A heated block clicks onto our shaker by two studs, and one sliding latch must hold both. We need 2,000 a year. Origin: midway between the studs on the heating plate's underside, y to the rear.

- Studs at (±57, 0): 3.6 mm necks, 7.6 mm heads. The heads' upper faces slope at 15° and are 5.6 mm across at 1.5 mm below the plate.
- Two springs of 3.9 mm bore end at (±57, −39) and push rearwards, 16 N each.
- Four 7 mm spacers at (±57, ±22) can guide and stop the latch.
- Pads 1.7 mm below the plate carry it.
- A lever's fork, open from y 60.5 to 62.25, grips it 4 mm above the origin, through a passage 20.8 mm wide in a wall whose front face stands at y = 45. It moves the latch 1.5 mm forwards. A hard thumb gives 350 N there.
- Keep clear of a kerb of 96.6 × 60.6 mm in the middle and walls 142 mm apart.

The plate reaches 115 °C. Spills occur.

Heat and spills ask for stainless steel. The latch is cut by laser from 1.5 mm quarter-hard 304 sheet, which leaves 0.2 mm of play between plate and pads, and has one bend.

Two arms, joined by a bar behind the kerb, each have a 10 mm eye. Its front edge rests 2.8 mm from the stud's axis, on the head's slope. There the springs' 32 N become 32 / tan 15° = 120 N of clamping, without friction. After 1.5 mm of travel the eye clears the head by 0.5 mm.

Slots of 9.2 × 7.4 mm round the spacers guide the latch and stop it, 1.5 mm forwards and 0.7 mm rearwards. Tongues 3.2 mm wide centre the springs. The tab is 18 mm wide and bent up into the fork.

The thumb's full push sets the sheet's temper. Taken as a simple beam, the 10 mm bar sees 175 N × 48 mm / 25 mm³ = 336 MPa, more than annealed 304 bears without bending for good, which is about 210 MPa. The quarter-hard sheet has a proof stress of at least 515 MPa. It bends less willingly, so the latch is cut with its bend across the rolling direction.

The part in OpenSCAD (millimetres):

```openscad
// Latch slide. The heating plate's underside, the brief's origin, is at z = 130 here; x and y are the same.

$fn = 96;

function four(x, y, about = [0, 0]) =
    [for (j = [-1, 1], i = [-1, 1]) [about[0] + i * x, about[1] + j * y]];

POSTS = four(57, 22);
SPACER = [4.3, 7, 25];
PLATE_T = 4;
PLATE_Z = 134;
UNDER_Z = PLATE_Z - PLATE_T;
STUDS = [[-57, 0], [57, 0]];
LATCH_T = 1.5;  // quarter-hard 304, proof stress at least 515 MPa, rolling direction along y
LATCH_EYE = 10;
CATCH_R = 2.8;
LATCH_TRAVEL = 1.5;
LATCH_OVERRUN = 0.7;
LATCH_ARM = 16;
LATCH_BAR = [33, 43];
LATCH_FILLET = 3;
TAB_W = 18;
TAB_Y = 61.5;
TAB_Z = 136;
SPRING_L = 15;
SPRING_Y = -54;

low = UNDER_Z - LATCH_T;
knee = TAB_Y - 1.5 * LATCH_T;
eps = 0.01;

// Points of a quarter arc, from angle a to angle b.
function arc(centre, r, a, b, n = $fn / 4) =
    [for (i = [0 : n]) let (t = a + (b - a) * i / n) centre + r * [cos(t), sin(t)]];

module slot(length, width) {
    hull()
        for (s = [-1, 1])
            translate([0, s * (length - width) / 2])
                circle(d = width);
}

// Seen from above, as it sits on the studs.
module latch_plan(tab_end) {
    x = STUDS[1][0];
    root = SPRING_Y + SPRING_L;
    r = LATCH_FILLET;
    half = concat(
        [[TAB_W / 2, tab_end]],
        arc([TAB_W / 2 + r, LATCH_BAR[1] + r], r, 180, 270),
        arc([x + LATCH_ARM / 2 - r, LATCH_BAR[1] - r], r, 90, 0),
        [
            [x + LATCH_ARM / 2, root],
            [x + 1.6, root],
            [x + 1.6, root - 10],
            [x - 1.6, root - 10],
            [x - 1.6, root],
            [x - LATCH_ARM / 2, root]
        ],
        arc([x - LATCH_ARM / 2 - r, LATCH_BAR[0] - r], r, 0, 90)
    );
    difference() {
        polygon(concat(
            [for (i = [len(half) - 1 : -1 : 0]) half[i]],
            [for (p = half) [-p[0], p[1]]]
        ));
        for (p = STUDS)
            translate([p[0], LATCH_EYE / 2 - CATCH_R])
                circle(d = LATCH_EYE);
        for (p = POSTS)
            translate([p[0], p[1] + (LATCH_TRAVEL - LATCH_OVERRUN) / 2])
                slot(SPACER[1] + LATCH_TRAVEL + LATCH_OVERRUN, SPACER[1] + 0.4);
    }
}

// Side view of the bent-up tab, y across and z up.
module tab_profile() {
    bend = [knee, low + 2 * LATCH_T];
    polygon(concat(
        [[knee - 1, low]],
        arc(bend, 2 * LATCH_T, 270, 360),
        [[TAB_Y + LATCH_T / 2, TAB_Z], [TAB_Y - LATCH_T / 2, TAB_Z]],
        arc(bend, LATCH_T, 360, 270),
        [[knee - 1, low + LATCH_T]]
    ));
}

union() {
    translate([0, 0, low])
        linear_extrude(LATCH_T)
            latch_plan(knee);
    rotate([90, 0, 90])
        linear_extrude(TAB_W, center = true)
            tab_profile();
}
```
